A cable connector is screwed to the side of a servo motor, and the joint must keep out dust and splashing water to IP64. The motor's seat has a recess of 20 mm diameter, 1.2 mm deep, and in its middle a port of 13 mm, bevelled by 0.4 mm at its mouth and drilled to 9.5 mm below the seat. The port breaks through the casing's wall 7 to 8 mm below the seat; deeper down, only a groove in a web on one side is left of it. The connector's flat flange covers the recess and must lie on bare metal round it, since it is earthed there.

Seven leads pass through the port, up to 2.2 mm thick, with their centres on a circle of 3.8 mm radius. They must not rub on the port's metal edges. When the fitter turns the connector's elbow, through up to 270°, they twist. The casing reaches about 110 °C. We need 30,000 a year.

Two jobs, sealing the flange and guarding the leads, are done by one piece of silicone, which stays elastic at 110 °C. It is moulded under pressure and parted at the rim's outer edge, away from the faces that seal.

The rim is 1.5 mm thick in a recess of 1.2 mm, so the flange squeezes it by 20% and still comes down on metal. It is 18.5 mm across. Squeezed, it spreads to nearly 20 mm, and the recess has room for that.

A sleeve 7.8 mm long lines the port. It ends 1.2 + 7.8 = 9 mm below the seat, which is past the edge at the casing's wall and 0.5 mm short of the groove's end. It starts at the port's 13 mm and narrows by 0.3 mm, so that it goes in easily. Its bore is about 11 mm, while the leads reach out to 3.8 + 1.1 = 4.9 mm from the middle. They can twist inside it, and the bore's edges are rounded by 0.5 mm.

One metal edge stays bare, and there the gasket misses its need. Where the groove ends, the web's face is only 4.5 mm from the port's middle, so a lead that twists round to that side can rub on it. A longer sleeve would run against the web. The groove's edge in the casing must be rounded by 0.5 mm instead.

The part in FreeCAD (millimetres):

```python
"""Gasket."""

import math

import FreeCAD as App
import Part
from FreeCAD import Vector

PORT_D = 13
GASKET_D = 18.5
GASKET_T = 1.5
GASKET_BORE, GASKET_SLEEVE_L = 11, 7.8  # its sleeve lines the port


def section(points, rounds=()):
    """Half section (r, z) of a round feature; rounds: (number of the corner, radius)."""
    corners = [Vector(r, 0, z) for r, z in points]
    count = len(corners)
    starts, ends, arcs = list(corners), list(corners), {}
    for k, radius in rounds:
        corner = corners[k]
        back = (corners[k - 1] - corner).normalize()
        ahead = (corners[(k + 1) % count] - corner).normalize()
        inward = (back + ahead).normalize()
        half_angle = back.getAngle(ahead) / 2
        starts[k] = corner + back * (radius / math.tan(half_angle))
        ends[k] = corner + ahead * (radius / math.tan(half_angle))
        middle = corner + inward * (radius / math.sin(half_angle) - radius)
        arcs[k] = Part.Arc(starts[k], middle, ends[k]).toShape()

    edges = []
    for k in range(count):
        if k in arcs:
            edges.append(arcs[k])
        edges.append(Part.LineSegment(ends[k], starts[(k + 1) % count]).toShape())
    return Part.Face(Part.Wire(edges))


def make_gasket():
    """Its rim seals under the connector. Its sleeve keeps the leads off the port's edges, and lets them twist when the elbow is turned.
    z = 0 is the floor of the recess, 1.2 below the motor's seat; the sleeve points down, into the port."""
    bore, port = GASKET_BORE / 2, PORT_D / 2
    half = section([(bore, GASKET_T), (GASKET_D / 2, GASKET_T), (GASKET_D / 2, 0), (port, 0), (port - 0.15, -GASKET_SLEEVE_L), (bore - 0.1, -GASKET_SLEEVE_L)], [(0, 0.5), (3, 0.5), (5, 0.5)])
    return half.revolve(Vector(0, 0, 0), Vector(0, 0, 1), 360)


result = make_gasket()
Part.show(result)
```
